This plate holds the right end of a conveyor's drive pulley and joins it to the bed. Indoors; 300 a year. Positions (y, z) in mm from the bed's end at mid-height, y toward discharge.

- Shaft, 41.3 thick, at (213, −17), lowered in from above; bearing on four M12, 92 square.
- Jack: M8 at (131, −37), (131, 3).
- Snub axle, 17.5 hexagon, at (97, −89), sliding 6 either way; keeper M10 at (42, −89).
- Guards: M6 at (130, −130), (82, −130); M10 at (20, 0), (57, 35). The one at (20, 0) also holds the angle that joins the plate to the bed's end.
- M10, 22.2 outside the inner face: bed at z −54, y −76, −229; leg at z −160, y 127, 279; motor base at z −160, y 38, −267; next conveyor at y 305, z ±24, −129.
- Loads: belt 1.1 kN; chain 1.8 kN, 4.5 starting; goods 1.2 kN.

Nearly every load lies in the plane of the plate, so 3.04 mm S235 sheet is enough if its edges are stiff. It is laser-cut with all its web holes and folded four times; 300 a year would not repay a die.

The motor base reaches 267 mm back under the bed, so the plate is L-shaped: 214 mm deep at the pulley, with a ledge 106 mm deep and 305 mm long below the bed. Flanges 41.3 mm wide turn outward along the top, the underside, the ledge and the discharge end. They stiffen the plate and give the bed, leg, motor base and next conveyor their bolting faces.

A notch 44.5 mm wide, open at the top, lets the 41.3 mm shaft drop in. The snub axle has a slot, so it can slide for tracking. In the inside corner of the L, a 10 mm round relief keeps a crack from starting.

The part in OpenSCAD (millimetres):

```openscad
// Right drive plate. Its x and y are the brief's y and z; z runs outward from the plate's inner face.
// The sizes below and drive_plate() count x away from discharge; the last line mirrors it.

$fn = 96;

INCH = 25.4;
GAUGE = 3.04;  // 11 gauge
BEND = 2 * GAUGE;  // outside radius
RELIEF = 1.5;  // a bend stops this far short of a corner
HOLE_M6 = 6.6;
HOLE_M8 = 9;
HOLE_M10 = 11;
CHANNEL_H = 108;
TOP_V = CHANNEL_H / 2;
BOTTOM_V = -CHANNEL_H / 2;
FLANGE_W = 1.625 * INCH;
BOLT_OUT = 0.875 * INCH;  // the line of the holes in all flanges
AXLE_V = 35;
HEX_PLAY = 0.4;  // on each side of the snub axle, in its slot
LEDGE_BOLTS = [3 * INCH, 9 * INCH];  // from each end of the bed
COUPLING_EYE = 22;
COUPLING_BOLT_V = 24;
CARRIER_D = 48.3;
SNUB_HEXAGON = 11 / 16 * INCH;
BELT_V = AXLE_V + CARRIER_D / 2;  // underside of the top run
PULLEY_D = 6 * INCH;
PULLEY_V = BELT_V - PULLEY_D / 2;
DRIVE_Y = -213;
SNUB_Y = -97;
SNUB_V = -89;
END_L = 12 * INCH;
SOLE_V = -160;  // underside of the end plates
LOW_HOLE_V = -129;
DRIVE_NOTCH = 1.75 * INCH;
DRIVE_NOTCH_SET = 6;  // the notch is set toward the end
DRIVE_TOP_HOLE_Y = -3 * INCH;
LEDGE_RELIEF = 10;  // round, so that no crack starts in the drive plate's inside corner
STRUT_Y = [-1.5 * INCH, 10.5 * INCH];
DRIVE_SPARE_HOLES = [1.5 * INCH, 4.5 * INCH, 7.5 * INCH];
DRIVE_WEB_HOLE = [-190, -120];
DRIVE_PAN_BOLTS = [[-20, 0], [-57, AXLE_V]];  // the first also holds the angle to the bed's end
UCF_BOLTS = 92;
UCF_HOLE = 14;
JACK_BOLTS = 40;
JACK_Y = -131;
SNUB_SLOT = 12;
KEEPER_REACH = 55;
TROUGH_BOLTS = [[-130, -130], [-82, -130]];
SUPPORT_Y = -8 * INCH;
SUPPORT_BOLTS = 6 * INCH;
ABOUT_X = [0, 90, 0];
ABOUT_Y = [90, 0, 0];
eps = 0.01;

function either_side(middle, apart) = [middle - apart / 2, middle + apart / 2];

// A bend and its leg. The web lies on z = 0 to the left of the edge from start to end;
// the leg rises to height, and it runs past the bend's two ends.
module flange(start, end, height, t = GAUGE, past = [0, 0]) {
    along = end - start;
    length = norm(along);
    translate([start[0], start[1], 0])
        rotate([0, 0, atan2(along[1], along[0])])
            rotate([90, 0, 90]) {
                linear_extrude(height = length)
                    polygon(concat(
                        [[eps, 0]],
                        [for (i = [0:24]) 2 * t * [-sin(i * 3.75), 1 - cos(i * 3.75)]],
                        [[-2 * t, 2 * t + eps], [-t, 2 * t + eps]],
                        [for (i = [24:-1:0]) [-t * sin(i * 3.75), 2 * t - t * cos(i * 3.75)]],
                        [[eps, t]]
                    ));
                translate([-2 * t, 2 * t, -past[0]])
                    cube([t, height - 2 * t, length + past[0] + past[1]]);
            }
}

// Cylinders about these points: the holes through flanges.
module pins(d, length, points, rotation = [0, 0, 0]) {
    for (p = points)
        translate(p) rotate(rotation) cylinder(d = d, h = length, center = true);
}

// Bolt holes in a frame flange whose outer face lies at height v.
module flange_holes(along, v) {
    pins(HOLE_M10, 2 * BEND, [for (y = along) [y, v, BOLT_OUT]], ABOUT_Y);
}

// Bolt holes in an end flange whose outer face lies at y.
module end_holes(y, heights) {
    pins(HOLE_M10, 2 * BEND, [for (v = heights) [y, v, BOLT_OUT]], ABOUT_X);
}

// Round holes in the web.
module web_holes(d, points) {
    for (p = points)
        translate(p) circle(d = d);
}

// L-shaped: its ledge reaches under the bed and carries the motor base.
// The pulley drops in through the notch.
module drive_plate() {
    end = BEND - END_L;
    top = TOP_V - BEND;
    ledge = BOTTOM_V - BEND;
    sole = SOLE_V + BEND;
    notch = either_side(DRIVE_Y - DRIVE_NOTCH_SET, DRIVE_NOTCH);

    difference() {
        union() {
            linear_extrude(height = GAUGE)
                difference() {
                    polygon([
                        [end + RELIEF, sole], [END_L, sole], [END_L, ledge], [0, ledge],
                        [0, top], [end + RELIEF, top], [end, top - RELIEF], [end, sole + RELIEF]
                    ]);
                    translate([LEDGE_RELIEF / 2, ledge]) circle(d = LEDGE_RELIEF);
                    translate([notch[0], PULLEY_V]) square([DRIVE_NOTCH, TOP_V - PULLEY_V]);
                    translate([DRIVE_Y, PULLEY_V]) {
                        circle(r = DRIVE_NOTCH / 2 + DRIVE_NOTCH_SET);
                        // UCF 207 frame
                        web_holes(UCF_HOLE, [for (i = [-1, 1], j = [-1, 1]) [i, j] * UCF_BOLTS / 2]);
                    }
                    web_holes(HOLE_M10, concat(DRIVE_PAN_BOLTS, [DRIVE_WEB_HOLE, [SNUB_Y + KEEPER_REACH, SNUB_V]]));
                    web_holes(HOLE_M6, TROUGH_BOLTS);
                    web_holes(HOLE_M8, [for (v = either_side(PULLEY_V, JACK_BOLTS)) [JACK_Y, v]]);
                    hull()
                        web_holes(SNUB_HEXAGON + 2 * HEX_PLAY,
                                  [for (y = either_side(SNUB_Y, SNUB_SLOT + SNUB_HEXAGON / 2)) [y, SNUB_V]]);
                }
            flange([end + RELIEF, sole], [END_L, sole], FLANGE_W);
            flange([END_L, ledge], [LEDGE_RELIEF, ledge], FLANGE_W);
            flange([0, top], [notch[1], top], FLANGE_W);
            flange([notch[0], top], [end + RELIEF, top], FLANGE_W, past = [0, BEND + RELIEF]);
            flange([end, top - RELIEF], [end, sole + RELIEF], FLANGE_W, past = [GAUGE + 1, GAUGE + 1]);
        }
        flange_holes(concat(either_side(SUPPORT_Y, SUPPORT_BOLTS), STRUT_Y, DRIVE_SPARE_HOLES), SOLE_V);
        flange_holes(LEDGE_BOLTS, BOTTOM_V);
        flange_holes([DRIVE_TOP_HOLE_Y], TOP_V);
        end_holes(-END_L, [COUPLING_BOLT_V, -COUPLING_BOLT_V, LOW_HOLE_V]);
        pins(COUPLING_EYE, 2 * BEND, [[-END_L, 0, BOLT_OUT]], ABOUT_X);
    }
}

mirror([1, 0, 0]) drive_plate();
```
